This block holds the control valve of a gas flow controller, between meter body and outlet pipe. Positions x, y, z run from the joint face, centre plane and underside, in mm.

- Joint, 35 square: 8 bore at z12.5 inside a 12×1.5 O-ring; M4×12 screws, two from the body at y±4.8, z31, two into it at y±9.8, z4; 5 mm dowels, 8 proud, at y±12.5, z17.5.
- Outlet, x68.5, z17.5: female G1/2, four M4 on a 27 square.
- Valve, upright at x37.5: seat M8×0.75, face z23; magnet tube M24×1 with 22 land, stop z31, top z44.
- Cover, 39.5×35 from x15.5, 1.5 walls: rim z42, two M3 at x53.5, y±12.5, z40.3.
- Housing toes: 20 wide, reaching x18, z35 to z37.9.
- Coil terminals: x18 to x21.5, down to z38; leads in the housing's tongue, 7.6 wide, top z42.

Dry nitrogen, 10 bar gauge. The whole unit may weigh 1.0 kg. Make 1,500 a year.

Weight settles the metal. The block has about 70 cm³, which is 0.19 kg in aluminium 6061-T6 and would be 0.56 kg in stainless steel, over half the unit's limit. It is milled and anodised.

Two straight 8 mm drillings serve the valve, and neither needs a plug. The feed runs 41.5 mm from the joint and ends under the seat. The exit is drilled through the outlet port at z22.8, about as high as the port's 19 mm core allows, so that its upper half opens into the chamber above the floor. It is drilled short and its end milled flat at x44, as drawn: a drill taken to full width there would put its point at x41.6, through the wall of the seat's O-ring gland at x42.8, and the shut valve would leak. Between the drillings 3.4 mm of metal remains.

The two screws that go into the body start in wells in the underside. These are 30 mm long, to take an M4×12 screw, 16 mm with its head, and a key behind a 5 mm wall. They stay 2.2 mm clear of the feed.

A pad raises the block to z42 where the tube's thread needs height. A 2 mm deck on it locates the cover. A slot lets out the coil's leads, and an undercut takes the housing's toes.

CAD program (FreeCAD, mm):

```python
"""Valve block."""

import math
import FreeCAD as App
import Part
from FreeCAD import Vector


class Thread:
    def __init__(self, d, pitch, length, core, drilled):
        self.d = d
        self.pitch = pitch
        self.length = length
        self.core = core
        self.drilled = drilled


X, Z = Vector(1, 0, 0), Vector(0, 0, 1)
GROOVE_W, GROOVE_DEPTH, LEAD_IN = 2, 1.2, 0.4  # O-ring cord of 1.5, squeezed 20%
SIDE = 35
BLOCK_L = 68.5
EDGE = 0.3
AXIS = SIDE / 2
PORT, PORT_MOUTH = Thread(20.955, 1.814, 15, 19, 19), 21.6  # ISO 228 G1/2
FLANGE_TAP, FLANGE_PITCH = Thread(4, 0.7, 7, 3.3, 9.5), 27
FLANGE_HOLES = [(i * FLANGE_PITCH / 2, j * FLANGE_PITCH / 2) for i in (-1, 1) for j in (-1, 1)]
JOINT_TAP, JOINT_CLEAR, JOINT_WALL, JOINT_GROOVE = Thread(4, 0.7, 9, 3.3, 10.5), 4.3, 5, 13
JOINT_Z, UPPER_Y, LOWER_Y = 13.5, 4.8, 9.8  # the screws, from the axis
LOWER_WELL = (30, 11.4)
WELL_DEPTH = 7.8
WELL_R = 2.1
UPPER_SCREWS = [(side * UPPER_Y, AXIS + JOINT_Z) for side in (-1, 1)]
LOWER_SCREWS = [(side * LOWER_Y, AXIS - JOINT_Z) for side in (-1, 1)]
DOWEL_DEPTH = 8.3
DOWEL_CLEAR = 5.1
DOWELS = [(side * 12.5, AXIS) for side in (-1, 1)]
DUCT_W = 8
DUCT_L = 7
UNDERCUT_D, UNDERCUT_RUN, UNDERCUT_DEPTH, UNDERCUT_H = 12, 10, 2.8, 3
PAD_X, PAD_L, PAD_TOP = 15.5, 38, 42
COVER_WALL = 1.5
COVER_TAP, COVER_SCREW_PITCH, COVER_SCREW_Z = Thread(3, 0.5, 5.5, 2.5, 7), 25, 40.3
DECK, DECK_PLAY, POCKET_R = 44, 0.15, 4.2
VALVE_X = 37.5
TUBE_TAP, TUBE_SEAT_D, LEDGE = Thread(24, 1, 7, 23, 8.5), 22, 31
CHAMBER_D, FLOOR, PASSAGE_D = 18, 23, 8
FEED_Z, FEED_END = 12.5, VALVE_X + 4
EXIT_Z, EXIT_END = 22.8, VALVE_X + 6.5
SEAT_TAP = Thread(8, 0.75, 7.8, 7.25, 10)
SEAT_GLAND = (10.6, 0.75)


def tapped(thread, mouth, out):
    """The core hole and the thread, each from its floor out to the mouth."""
    return [Part.makeCylinder(thread.core / 2, thread.drilled, mouth - out * thread.drilled, out),
            Part.makeCylinder(thread.d / 2, thread.length, mouth - out * thread.length, out)]


def lead_in(bore, mouth):
    """A 30 degree cone that eases an O-ring into its bore."""
    height = LEAD_IN / math.tan(math.radians(30))
    return Part.makeCone(bore / 2, bore / 2 + LEAD_IN, height, mouth - Z * height)


def on_end(x, spots):
    return [Vector(x, y, z) for y, z in spots]


def port(mouth):
    """A G1/2 port with its four flange holes."""
    sink = (PORT_MOUTH - PORT.core) / 2
    tools = tapped(PORT, mouth, X)
    tools.append(Part.makeCone(PORT.core / 2, PORT_MOUTH / 2, sink, mouth - X * sink, X))
    for y, z in FLANGE_HOLES:
        tools += tapped(FLANGE_TAP, mouth + Vector(0, y, z), X)
    return tools


def rounded_box(length, width, height, radius, corner):
    """A box with its four upright edges rounded."""
    box = Part.makeBox(length, width, height, corner)
    return box.makeFillet(radius, [e for e in box.Edges if e.BoundBox.ZLength > height / 2])


block = Part.makeBox(BLOCK_L, SIDE, SIDE, Vector(0, -SIDE / 2, 0))
block = block.makeChamfer(EDGE, [e for e in block.Edges if e.BoundBox.XLength < EDGE])
pad = Part.makeBox(PAD_L, SIDE, PAD_TOP, Vector(PAD_X, -SIDE / 2, 0))

# the deck locates the cover
deck_l = PAD_L - COVER_WALL - DECK_PLAY
deck_w = SIDE - 2 * (COVER_WALL + DECK_PLAY)
deck = rounded_box(deck_l, deck_w, DECK - PAD_TOP, POCKET_R,
                   Vector(PAD_X + PAD_L - deck_l, -deck_w / 2, PAD_TOP))
part = block.fuse(pad).fuse(deck).removeSplitter()

duct = rounded_box(2 * DUCT_L, DUCT_W, DECK - SIDE, 3, Vector(PAD_X - DUCT_L, -DUCT_W / 2, SIDE))
part = part.cut(duct)

r, run = UNDERCUT_D / 2, UNDERCUT_RUN / 2
x = PAD_X + UNDERCUT_DEPTH - r
a, b = Vector(x + r, -run, SIDE), Vector(x + r, run, SIDE)
c, d = Vector(x - r, run, SIDE), Vector(x - r, -run, SIDE)
slot = Part.Wire([
    Part.LineSegment(a, b).toShape(),
    Part.Arc(b, Vector(x, run + r, SIDE), c).toShape(),
    Part.LineSegment(c, d).toShape(),
    Part.Arc(d, Vector(x, -run - r, SIDE), a).toShape(),
])
part = part.cut(Part.Face(slot).extrude(Z * UNDERCUT_H))

wells = [rounded_box(LOWER_WELL[0], LOWER_WELL[1], WELL_DEPTH, WELL_R,
                     Vector(JOINT_WALL, side * LOWER_Y - LOWER_WELL[1] / 2, 0)) for side in (-1, 1)]
part = part.cut(wells)

joint = [Part.makeCylinder(JOINT_CLEAR / 2, JOINT_WALL, p, X) for p in on_end(0, LOWER_SCREWS)]
for p in on_end(0, UPPER_SCREWS):
    joint += tapped(JOINT_TAP, p, X * -1)
joint += [Part.makeCylinder(DOWEL_CLEAR / 2, DOWEL_DEPTH, p, X) for p in on_end(0, DOWELS)]
part = part.cut(joint)

feed = Vector(0, 0, FEED_Z)
groove = Part.makeCylinder((JOINT_GROOVE + GROOVE_W) / 2, GROOVE_DEPTH, feed, X).cut(
    Part.makeCylinder((JOINT_GROOVE - GROOVE_W) / 2, GROOVE_DEPTH, feed, X))
part = part.cut(groove)

part = part.cut(port(Vector(BLOCK_L, 0, AXIS)))

valve = tapped(TUBE_TAP, Vector(VALVE_X, 0, DECK), Z)
valve.append(Part.makeCylinder(CHAMBER_D / 2, DECK - FLOOR, Vector(VALVE_X, 0, FLOOR)))
valve.append(Part.makeCylinder(TUBE_SEAT_D / 2, DECK - LEDGE, Vector(VALVE_X, 0, LEDGE)))
valve.append(lead_in(TUBE_SEAT_D, Vector(VALVE_X, 0, DECK - TUBE_TAP.drilled)))
part = part.cut(valve)

seat = tapped(SEAT_TAP, Vector(VALVE_X, 0, FLOOR), Z)
seat.append(Part.makeCylinder(SEAT_GLAND[0] / 2, SEAT_GLAND[1], Vector(VALVE_X, 0, FLOOR - SEAT_GLAND[1])))
part = part.cut(seat)

part = part.cut([
    Part.makeCylinder(PASSAGE_D / 2, BLOCK_L, Vector(FEED_END, 0, FEED_Z), X * -1),
    Part.makeCylinder(PASSAGE_D / 2, BLOCK_L, Vector(EXIT_END, 0, EXIT_Z), X),
])

cover_screws = []
for side in (-1, 1):
    cover_screws += tapped(COVER_TAP, Vector(PAD_X + PAD_L, side * COVER_SCREW_PITCH / 2, COVER_SCREW_Z), X)
part = part.cut(cover_screws)

result = part.removeSplitter()
Part.show(result)
```
